The glass door of a cell culture chamber closes against the part you're designing. It must also bridge the gap between chamber and cabinet, so that moist air at 37 °C can't reach the insulation.

The chamber's mouth is a rectangle of 620 x 665 mm inside, with 30 mm corners. In section, measure outward from the chamber's inner face and forward from the cabinet's front face:
- The chamber wall is 1 mm thick and ends 1 mm forward.
- The cabinet's front sheet is 1 mm thick, and its opening starts 4 mm outward.
- The shut glass lies 9 mm forward and extends 12 mm outward.

The chamber's top edge may sag by about 2.6 mm. A water pan is slid out across the bottom edge. The latch is turned by hand, so the seal must yield softly. It meets condensate and 70% ethanol, and comes off for cleaning. Yearly need: 2,000.

Soft sealing in warm condensate and ethanol suits silicone. It is pressed as one ring, because a joint at a corner would be the first place to leak. The rubber stretches enough to come off its own undercuts in the mould.

A channel grips the chamber's rim. It is 0.6 mm wide for a 1 mm wall and 5 to 6 mm deep. The leg inside the chamber is only 1 mm high with a ramped end, so the pan slides over it.

The foot is 3.6 mm thick in the 3 mm gap, and its barb catches 0.8 mm behind the front sheet. A 1 mm flange laps that sheet by 4 mm. If the top edge sags by 2.6 mm the foot no longer fills the gap there, but 1.4 mm of lap is left.

The lip leans outward and thins from 1.5 to 1 mm. It stands 12 mm forward, so the glass bends it by 3 mm rather than crushing it.

CAD program (CadQuery, mm):

```python
"""Inner gasket. Foot and leg grip the liner's rim between them. The flange laps the front frame, and the barb catches behind it.

The origin is on the floor, under the middle of the cabinet's back; y runs forward, and the cabinet's front face lies at y = DEPTH.
"""

import cadquery as cq

T = 1
DEPTH = 560
MID = 568  # height of the middle of chamber and doors
LINER, LINER_R, LINER_T = (620, 665), 30, 1
LINER_MOUTH = 561
MOUTH_GAP = 3
GLASS_Y = 569
LIP_SQUEEZE = 3  # of the gasket's lip
GASKET_LEG, GASKET_LAP = (1, 5), 4  # height and length of its leg inside the liner; its lap on the front frame


def gasket_ring(section):
    """A section, given as distance out from the liner's inside and y, swept round the chamber's mouth."""
    x, z, r = LINER[0] / 2, LINER[1] / 2, LINER_R
    path = (
        cq.Workplane("XZ", origin=(0, DEPTH, MID))
        .moveTo(x, 0)
        .lineTo(x, z - r)
        .tangentArcPoint((-r, r))
        .lineTo(r - x, z)
        .tangentArcPoint((-r, -r))
        .lineTo(-x, r - z)
        .tangentArcPoint((r, -r))
        .lineTo(x - r, -z)
        .tangentArcPoint((r, r))
        .close()
    )
    return (
        cq.Workplane("XY", origin=(0, 0, MID))
        .polyline([(x + out, y) for out, y in section])
        .close()
        .sweep(path, transition="transformed")
    )


LIP = [(3.4, 562.5), (7.3, GLASS_Y + LIP_SQUEEZE - 0.6), (6.5, GLASS_Y + LIP_SQUEEZE), (2.2, 563.5), (0.1, 563.5)]

inner, outer, behind_frame = LINER_T - 0.3, LINER_T + MOUTH_GAP + 0.3, DEPTH - T
(grip, front), (high, long), lap = LIP[-1], GASKET_LEG, LINER_T + MOUTH_GAP + GASKET_LAP
tip = LINER_MOUTH - long
leg = [(-high, front), (-high, tip + 2), (grip - 0.5, tip), (grip, tip), (grip, LINER_MOUTH)]  # the pan rides over its ramp
foot = [(inner, LINER_MOUTH), (inner, DEPTH - 5), (3, DEPTH - 5), (outer + 0.5, behind_frame - 0.6), (outer + 0.5, behind_frame), (outer, behind_frame), (outer, DEPTH)]

result = gasket_ring([*leg, *foot, (lap, DEPTH), (lap, DEPTH + 1), *LIP])
```
